This stepped pulley drives the spindle sleeve of a bench drill. Heights are in mm from the top of the sleeve's upper bearing, whose inner ring it stands on.
- The sleeve is 20 across, with two flats 18.2 apart from 2 to 16, and a left-hand M18 x 1.5 thread from 19 to 30 for a clamping nut.
- A fixed iron boss, 53 across, holds the bearings. It rises to 6, inside the pulley.
- A ZX belt (10 x 6) comes from a middle pulley with pitch diameters 40, 52, 64 and 74, at heights −20.5, −8, 4.5 and 17.
- One belt serves all four pairs; a swinging arm takes up small differences.
- The middle pulley turns at 681 to 2,590 rpm. The spindle needs 300 rpm or less, and 2,200 or more.
- 12 N m at the slowest speed.
- Made 5,000 times a year by a works with its own foundry.

I choose pitch diameters of 109, 100, 89 and 77 mm. The ends give 681 × 40/109 = 250 rpm and 2,590 × 74/77 = 2,490 rpm. With the middle pulley each pair adds up to 149 to 153 mm, so one belt fits all.

The underside is hollow, and the pulley reaches down over the bearing boss. The belts then pull beside the bearings or at most 17 mm above them. The hollow's ceiling clears the boss by 7 mm, and at least 4 mm of metal stays behind every groove.

Two broached flats in the bore take the torque over 13 mm of length: 12,000 / (2 × 2.8) / (4.1 × 13) = 40 MPa on average, which aluminium bears. The nut seats at 20 mm, just past the start of its thread.

A356 is cast in sand with the hollow in it, then turned from both ends. The grooves are 38° wide, and 34° on the 77 mm step, because a belt's flanks close in as it bends more tightly.

The model, in build123d:

```python
"""Spindle pulley. z = 0 is its underside, 28 below the top of the sleeve's upper bearing."""

import math
from build123d import *

PLAY = 0.05  # added to the bore and across its flats
EDGE = 0.5
B6004 = (20, 42, 12)
HEAD_Z = 610
SLEEVE_Z = 145
SLEEVE_SPACER = 6
SLEEVE_SEAT = 50
SLEEVE_FLATS = 18.2
SLEEVE_FLAT_Z = 32
PULLEY_Z, PULLEY_H, GROOVE_Z = 757, 52, (7.5, 20, 32.5, 45)
SPINDLE_STEPS = (109, 100, 89, 77)
BELT_W = 10
BELT_PITCH = 2.5
GROOVE_DEPTH = 8
GROOVE_ANGLES, SMALL_STEP_D = (34, 38), 80  # up to this pitch diameter and above it, ISO 4183
PULLEY_RECESS_D = 53
PULLEY_HUB_D = 26
CUT = Mode.SUBTRACT


def tan(angle):
    return math.tan(math.radians(angle))


def about(middle, size):
    return middle - size / 2, middle + size / 2


def outline(points, plane=Plane.XY):
    """A closed outline; a third number rounds that corner."""
    with BuildSketch(plane) as sketch:
        Polygon(*[p[:2] for p in points], align=None)
        for u, v, r in (p for p in points if len(p) == 3):
            fillet(sketch.vertices().sort_by_distance((u, v, 0))[0], r)
    return sketch.sketch


def flatted(d, flats, plane=Plane.XY):
    """A circle with two flats that lie along x."""
    with BuildSketch(plane) as sketch:
        Circle(d / 2)
        Rectangle(2 * d, flats, mode=Mode.INTERSECT)
    return sketch.sketch


def turned(points, mode=Mode.ADD):
    """Revolves (radius, z) about z."""
    revolve(outline(points, Plane.XZ), Axis.Z, mode=mode)


SLEEVE_TOP = SLEEVE_Z + 2 * B6004[2] + SLEEVE_SPACER


def pulley_lands(steps):
    """(outside radius, lower edge, upper edge) of each step; a groove lies against the shoulder of the next larger step."""
    edges = [z + BELT_W / 2 for z in GROOVE_Z[:-1]] if steps[0] < steps[-1] else [z - BELT_W / 2 for z in GROOVE_Z[1:]]
    return [(d / 2 + BELT_PITCH, low, high) for d, low, high in zip(steps, [0, *edges], [*edges, PULLEY_H])]


def groove_width(d, depth):
    """Of the groove on the pitch diameter d, that far below the rim."""
    return BELT_W - 2 * depth * tan(GROOVE_ANGLES[d > SMALL_STEP_D] / 2)


def pulley_rim(steps):
    """The outside of a four-step pulley, from its underside up."""
    points = []
    for d, (r, low, high), z in zip(steps, pulley_lands(steps), GROOVE_Z):
        points += [(r, low), (r, z - BELT_W / 2), *[(r - GROOVE_DEPTH, edge) for edge in about(z, groove_width(d, GROOVE_DEPTH))], (r, z + BELT_W / 2), (r, high)]
    return list(dict.fromkeys(points))


PULLEY_HUB_Z, PULLEY_FLAT_Z, PULLEY_RECESS_Z = (HEAD_Z + z - PULLEY_Z for z in (SLEEVE_TOP, SLEEVE_Z + SLEEVE_FLAT_Z + 1, SLEEVE_Z + SLEEVE_SEAT))
SPINDLE_HOLLOW = [(PULLEY_HUB_D / 2 + 1.5, 41, 3), (27.5, 41, 3), (39.5, 20, 10), (44, 0)]  # as cast

recess, bore = PULLEY_RECESS_D / 2, B6004[0] + PLAY
with BuildPart() as pulley:
    turned([*pulley_rim(SPINDLE_STEPS), (recess, PULLEY_H), (recess, PULLEY_RECESS_Z), (0, PULLEY_RECESS_Z), (0, PULLEY_FLAT_Z), (bore / 2, PULLEY_FLAT_Z),
            (bore / 2, PULLEY_HUB_Z + EDGE), (bore / 2 + EDGE, PULLEY_HUB_Z), (PULLEY_HUB_D / 2, PULLEY_HUB_Z), *SPINDLE_HOLLOW])
    extrude(flatted(bore, SLEEVE_FLATS + PLAY), PULLEY_H, mode=CUT)  # takes the flats of the drive sleeve

result = pulley.part
```
